Under the sliding top of a dining table lies a fixed board that joins everything to the cabinet below. Please design that board.

Datum: its centre and its underside. The cabinet, 580 x 360 mm, takes four countersunk M6 x 55 bolts at x ±261, y ±150. They must reach 35 mm into it. Two upright rails, 900 mm long and 18 mm thick, stand on the board at y ±231. Between them an 800 mm long table leaf slides in on felt from the right end, as far as a stop centred at x = -361. A button that turns on a 4 x 25 mm screw closes that end. When the table is shut, a rim hangs down from x = ±530 outwards. A 475 x 40 mm strip over the cabinet's door is glued under the board, centred at x = 0, y = -160.

Someone leaning on a corner of the open table can bend the nearer rail with up to 220 N·m level with the cabinet's end. 2,000 a year.

The board is MDF, 900 x 480 x 18 mm: as long as the rails, flush with their outer faces, and 80 mm clear of the rim at each end. At 18 mm the bolts reach 37 mm into the cabinet. A 22 mm board would leave only 33 mm, which is too little.

The rails are glued along their whole length and screwed from below, so board and rail bend together as an angle. A rail alone would take the full 220 N·m. Each rail has four screws, at x ±125 and ±375, and the stop has two, 200 mm apart.

The bolt holes are 6.6 mm, countersunk from above, so the heads lie out of the leaf's way. The screw holes are 4.5 mm, countersunk from below. A 2.8 mm pilot, 25 mm deep, in the middle of the right edge takes the button's screw. The outline is routed and the board painted, except where the rails, the stop and the strip over the door are glued on. Those places are masked and stay bare MDF: on paint, the glue would hold only as well as the paint does, and a rail that came loose would have to take the 220 N·m alone.

CAD program (OpenSCAD, mm):

```openscad
// Sub-top.

$fn = 96;

SIDES = [-1, 1];
BOARD = 18;
SCREW_HEAD = 8;
SCREW_HOLE = 4.5;
PILOT = 2.8;
BOLT_HOLE = 6.6;
BOLT_SINK = 13.5;
BOLT_X = 261;
BOLT_Y = 150;
TRAY_L = 900;
TRAY_W = 480;
RAIL_SCREW_X = [-375, -125, 125, 375];
STOP_PITCH = 200;
STORE_PLAY = 2;
BUTTON_SCREW_L = 25;
TOP_W = 800;
RAIL_Y = (TRAY_W - BOARD) / 2;
STOP_X = TRAY_L / 2 - TOP_W - STORE_PLAY - BOARD / 2;

TRAY_BOLTS = [for (i = SIDES, j = SIDES) [i * BOLT_X, j * BOLT_Y]];
STOP_SCREWS = [for (j = SIDES) [STOP_X, j * STOP_PITCH / 2]];
TRAY_SCREWS = concat([for (j = SIDES, x = RAIL_SCREW_X) [x, j * RAIL_Y]], STOP_SCREWS);

eps = 0.01;

// Through hole with a 90 degree countersink that opens at z = 0, going up.
module csk_hole(d, csk_d) {
    translate([0, 0, -eps]) {
        cylinder(h = BOARD + 2 * eps, d = d);
        cylinder(h = csk_d / 2 + eps, r1 = csk_d / 2 + eps, r2 = 0);
    }
}

module board() {
    difference() {
        translate([-TRAY_L / 2, -TRAY_W / 2, 0])
            cube([TRAY_L, TRAY_W, BOARD]);

        for (p = TRAY_BOLTS)
            translate([p.x, p.y, BOARD])
                mirror([0, 0, 1])
                    csk_hole(BOLT_HOLE, BOLT_SINK);

        for (p = TRAY_SCREWS)
            translate([p.x, p.y, 0])
                csk_hole(SCREW_HOLE, SCREW_HEAD);

        translate([TRAY_L / 2 - BUTTON_SCREW_L, 0, BOARD / 2])
            rotate([0, 90, 0])
                cylinder(h = BUTTON_SCREW_L + eps, d = PILOT);
    }
}

board();
```
